Glass tape, set in epoxy, holds the magnets on a motor's rotor. Its cut edge at each end must not lift or fray into the air gap; this part secures it.

- Seat: the tape's edge on a round lip, 56.4 mm across over the tape and 4 mm long, open at its end. The lip's own bore is 50 mm.
- Bonded with epoxy, slid on from the end of the rotor.
- The taped rotor is 58.68 mm across and passes through a 60 mm bore; this part must not stand out beyond the tape.
- The magnets end a few millimetres away, so it should be hardly magnetic.
- 2,000 rpm, about 140 °C.
- Two per rotor, 4,000 a year.

Only 1.14 mm of radius lies between the tape's edge and the rotor's outside, so the part has to be a thin metal ring. I turn it from 304 tube: stiff at 1 mm, and hardly magnetic beside the magnets.

The bore is 56.48 mm, which leaves 0.04 mm all round for the epoxy. The outside comes to 58.48 mm, just under the tape over the magnets, so the ring passes wherever the rotor does.

It covers the full 4 mm of the lip. At the outer end a 1 mm flange turns inward to a 52 mm bore. The flange stops the ring against the lip when it is slid on, and closes off the tape's cut edge. A small chamfer at the mouth leads it over the tape without peeling it.

CAD program (CadQuery, mm):

```python
"""Band ring."""

import cadquery as cq

BOND = 0.04
LIP_D = 55.8
TAPE_T, BAND_RING_T, BAND_RING_L, BAND_RING_BORE = 0.3, 1, 4, 52
BAND_RING_SEAT_R = LIP_D / 2 + TAPE_T + BOND

bore = BAND_RING_SEAT_R
result = (
    cq.Workplane("XZ")
    .polyline([(bore + 0.3, 0), (bore + BAND_RING_T, 0), (bore + BAND_RING_T, BAND_RING_L + BAND_RING_T), (BAND_RING_BORE / 2, BAND_RING_L + BAND_RING_T),
               (BAND_RING_BORE / 2, BAND_RING_L), (bore, BAND_RING_L), (bore, 0.5)])
    .close()
    .revolve(360, (0, 0), (0, 1))
)
```
